Please design the tray that locates two battery modules on the floor of a watertight bay in an amphibious rover.

Each module is 280 mm long, 200 mm wide and 250 mm high, weighs 14.5 kg and has 6 mm rounded edges. They stand end to end with a 20 mm gap, centred on the tray. In that gap a 19 mm round post is welded to the tray, and a bar screwed to its top holds both modules down. Separate stops, welded on later, close the two ends.

The bay's floor is flat 2 mm aluminium sheet with 655 by 240 mm free, and the tray is welded to it. Modules are lifted straight in and out by hand. Allow for 3 g sideways, which is about 850 N from the pair against one long side.

The modules need a low edge along both long sides and a firm base for the post. A channel folded from one sheet gives both, in 5052 because it bends well and welds to the bay floor.

The inside width is 201 mm, so a 200 mm module drops in with half a millimetre each side. The length is 581 mm against 580 mm for the two modules and their gap. The bends have an inside radius of 3.75 mm, which clears the modules' 6 mm edges, so they sit flat.

The lips stand 30 mm high overall. With 850 N at the very top of one lip, 27 mm above the base, a 3 mm sheet 581 mm long sees about 26 MPa. The 3 mm also gives the post more metal to weld to than the bay's 2 mm floor. The ends stay open for the stops.

CAD program (CadQuery, mm):

```python
"""Battery tray."""

import cadquery as cq

BATTERY = (280, 200, 250)
BATTERY_TRAY_W = 581
BATTERY_TRAY_T = 3

y = BATTERY[1] / 2 + 2
r = 1.25 * BATTERY_TRAY_T

channel = (
    cq.Workplane("XY", origin=(0, 0, BATTERY_TRAY_T))
    .box(BATTERY_TRAY_W, 2 * y - BATTERY_TRAY_T, 30 - BATTERY_TRAY_T, centered=(True, True, False))
    .faces("<Z")
    .edges("|X")
    .fillet(r)
)

tray = (
    cq.Workplane("XY")
    .box(BATTERY_TRAY_W, 2 * y + BATTERY_TRAY_T, 30, centered=(True, True, False))
    .faces("<Z")
    .edges("|X")
    .fillet(r + BATTERY_TRAY_T)
    .cut(channel)
)

result = tray
```
